A toy horse is joined to its coach by a short tube that hides a turning shaft. Distances run rearward from the back face of the tube's seat in the horse.
- Horse: two ribs with an 8.5 mm bore, about 1.5 mm apart; the gap between them lies just forward of the datum. The horse closes round the tube in two halves and must hold it lengthwise.
- Coach: an 8.5 mm hole in a wall from 10.6 to 12.1 mm. The horse is pushed on from the front.
- Inside: a 2 mm steel shaft at 2,250 rpm, which carries a claw coupling 4.9 mm across from 9.55 to 15.65 mm. The shaft needs steadying close to the coupling.
- If the horse is jerked up by its muzzle, the coach wall pushes on the tube with 34 N.
- Greased inside, with silicone grease. 100,000 a year, pink, in plain view.

Cover, strut and shaft guide can be one piece of moulded ABS. The tube is 8.4 mm across, tapering slightly toward the coach so that it finds the hole, and ends at 15.6 mm, level with the coupling's claws.

A flange 10.6 mm across and 1.3 mm thick drops between the horse's ribs as the halves close, so nothing else is needed to hold it. A short spigot ahead of it sits in the front rib.

The bore is 5.5 mm, 0.3 mm clear of the coupling all round. A 1.3 mm web crosses it, ending 0.5 mm ahead of the coupling, with a 2.4 mm hole. It catches the shaft before it can whip, without acting as a tight bearing. The web is also where the mould's two core pins meet.

With 34 N about 10 mm from the ribs the wall sees roughly 8 MPa, comfortable for ABS. Eight shallow flutes run along the outside.

CAD program (CadQuery, mm):

```python
"""Hitch tube. Fluted outside; a web inside steadies the worm shaft beside its coupling. z runs rearward from the flange in the horse's rump."""

import math
import cadquery as cq

PLAY = 0.1
RUN_BORE = 2.2
END_PLAY = 0.15
HORSE_X = 133.5
HITCH_D, HITCH_BORE, HITCH_FLANGE, HITCH_FLANGE_X = 8.4, 5.5, 10.6, -21.4
HITCH_FLUTES, FLUTE_D, FLUTE_DEPTH = 8, 1.6, 0.3
BOX_FRONT = 93.5
DOG_HUB = 2.3
DOG_L = 3.8
DOG_GAP = 0.5
COUPLING_X = BOX_FRONT + END_PLAY
WORM_SHAFT_X = COUPLING_X + DOG_HUB + DOG_L + DOG_GAP
COWL_NOSE = 101.5


def tan(degrees):
    return math.tan(math.radians(degrees))


length, r, inner = HORSE_X + HITCH_FLANGE_X - COWL_NOSE + 5, HITCH_D / 2, HITCH_BORE / 2
web, hole = HORSE_X + HITCH_FLANGE_X - WORM_SHAFT_X - DOG_HUB - 0.5, RUN_BORE / 2 + PLAY

tube = (
    cq.Workplane("XZ")
    .polyline([
        (inner + 0.2, -2.7), (r, -2.7), (r, -1.3), (HITCH_FLANGE / 2, -1.3), (HITCH_FLANGE / 2, 0), (r, 0),
        (r - 0.15, length - 0.4), (r - 0.35, length), (inner + 0.1, length),
        (inner, web), (hole, web), (hole, web - 0.9), (hole + 0.4, web - 1.3), (inner, web - 1.3),
    ])
    .close()
    .revolve(360, (0, 0, 0), (0, 1, 0))
)

flute = (
    cq.Workplane(cq.Plane(origin=(r + FLUTE_D / 2 - FLUTE_DEPTH, 0, 2), xDir=(0, 1, 0), normal=(-tan(0.6), 0, 1)))
    .circle(FLUTE_D / 2)
    .extrude(length)
)
for k in range(HITCH_FLUTES):
    tube = tube.cut(flute.rotate((0, 0, 0), (0, 0, 1), 360 * (k + 0.5) / HITCH_FLUTES))

result = tube
```
